Design the housing that holds the main shaft of an orbital shaker upright on its steel base plate.

Heights are from the plate's top face, on the shaft axis. The plate is 7.9 mm thick, with a 60 mm bore and four M6 threads on an 86 mm circle. Two 6205 bearings with clearance C3 (52 x 15 each) sit directly on each other, from -5 to +25 mm. A flat cap, 72 mm across, holds them down with four M4 screws on a 62 mm circle.

The shaft brings 430 N downward and about 27 N m of tipping, which turns with the shaft at up to 300 rpm.

A weight rotates overhead: it sweeps radii 40 to 64 from 18.4 mm up, and its screw heads sweep radii 48.5 to 55.5 from 14.4 mm up. The place is dry and mildly warm. Quantity: 200 a year.

The tipping loads each bearing sideways with about 27 / 0.015 = 1,800 N. This load turns with the shaft, so it runs round the outer rings and would make them creep in a loose seat. The seat is therefore 51.96 mm, 0.04 under the bearing. Aluminium 6061 helps assembly: 60 K of warming opens it by 52 x 23e-6 x 60 = 0.07 mm, and the rings drop in.

The piece is turned, which suits a round body with a spigot and seat on one axis. The 59.96 mm spigot centres it in the plate and reaches 7.5 mm down, so the lower bearing sits partly inside the plate. That keeps the shaft low. A 2.5 mm lip with a 46 mm opening carries the bearings' outer rings.

The rim ends at 24.9 mm, so with bearings of full width the upper ring stands 0.1 mm proud and the cap clamps it. But each bearing may be 0.12 mm narrower, and such a pair ends 0.24 - 0.1 = 0.14 mm below the rim, where the cap doesn't reach it. So the height is measured once the rings are in, and shim rings of 42 x 52 x 0.1 mm go under the cap until the stack stands 0.05 to 0.15 mm proud. The 72 mm barrel leaves 10 mm of wall, with the M4 threads in its middle, and stays inside the rotating weight. The 98 x 8 mm flange keeps its screw heads at 14 mm, below that weight.

The part in FreeCAD (millimetres):

```python
"""Main housing."""

import FreeCAD as App
import Part
from FreeCAD import Vector
from math import cos, hypot, radians, sin

CLEAR = {3: 3.4, 4: 4.5, 5: 5.5, 6: 6.6, 8: 9}
PITCH = {3: 0.5, 4: 0.7, 5: 0.8, 6: 1, 8: 1.25, 12: 1, 16: 1}
CORE = {3: 2.5, 4: 3.3, 5: 4.2, 6: 5, 8: 6.8, 12: 11, 16: 15}


def polar(r, angle):
    return r * cos(radians(angle)), r * sin(radians(angle))


def bolt_circle(d, count, start=0):
    return [polar(d / 2, start + 360 * i / count) for i in range(count)]


CHASSIS_TOP = 29
MAIN_OD = 52
MAIN_B = 15
NIP = 0.1
MAIN_TIGHT = 0.04  # seat P7, as the load runs round the outer rings; they go into the warmed housing
PILOT_PLAY = 0.04
MAIN_Z = 24
MAIN_TOP = MAIN_Z + 2 * MAIN_B
BARREL_D = 72
FLANGE_D = 98
FLANGE_T = 8
SPIGOT_D = 60
MAIN_BOLTS = bolt_circle(86, 4, 45)
CAP_BOLTS = bolt_circle(62, 4)


def bore(d, start, end, at):
    return [Part.makeCylinder(d / 2, abs(end - start), Vector(x, y, min(start, end))) for x, y in at]


def tapped(d, depth, level, at):
    """Blind threaded holes with the drill's point, down from a face at level."""
    core, deep = CORE[d], depth + 2 * PITCH[d]
    hole = lathe_form([(0, 0), (d / 2, 0), (d / 2, -depth), (core / 2, -depth),
                       (core / 2, -deep), (0, -deep - 0.3 * core)])
    return [hole.translated(Vector(x, y, level)) for x, y in at]


def bevelled(points):
    """An outline whose corners (u, v, c) are chamfered by c."""
    out = []
    for before, corner, after in zip(points[-1:] + points, points, points[1:] + points):
        if len(corner) == 2:
            out.append(corner)
            continue
        for other in (before, after):
            share = corner[2] / hypot(other[0] - corner[0], other[1] - corner[1])
            out.append(tuple(corner[i] + share * (other[i] - corner[i]) for i in (0, 1)))
    return out


def lathe_form(points):
    """The solid of a half section (r, z) turned about z."""
    outline = [Vector(r, 0, z) for r, z in bevelled(points)]
    section = Part.Face(Part.makePolygon(outline + outline[:1]))
    return section.revolve(Vector(0, 0, 0), Vector(0, 0, 1), 360)


MAIN_SEAT, MAIN_RIM = MAIN_Z - CHASSIS_TOP, MAIN_TOP - NIP - CHASSIS_TOP
MAIN_OUTSIDE = [(BARREL_D / 2, MAIN_RIM, 0.5), (BARREL_D / 2, FLANGE_T), (FLANGE_D / 2, FLANGE_T, 0.5), (FLANGE_D / 2, 0, 0.5),
                ((SPIGOT_D - PILOT_PLAY) / 2, 0), ((SPIGOT_D - PILOT_PLAY) / 2, MAIN_SEAT - 2.5, 0.8)]
MAIN_INSIDE = [(23, MAIN_SEAT - 2.5, 0.5), (23, MAIN_SEAT), ((MAIN_OD - MAIN_TIGHT) / 2, MAIN_SEAT), ((MAIN_OD - MAIN_TIGHT) / 2, MAIN_RIM, 0.8)]

housing = lathe_form(MAIN_OUTSIDE + MAIN_INSIDE)
housing = housing.cut(bore(CLEAR[6], 0, FLANGE_T, MAIN_BOLTS))
housing = housing.cut(tapped(4, 8, MAIN_RIM, CAP_BOLTS))

result = housing
Part.show(result)
```
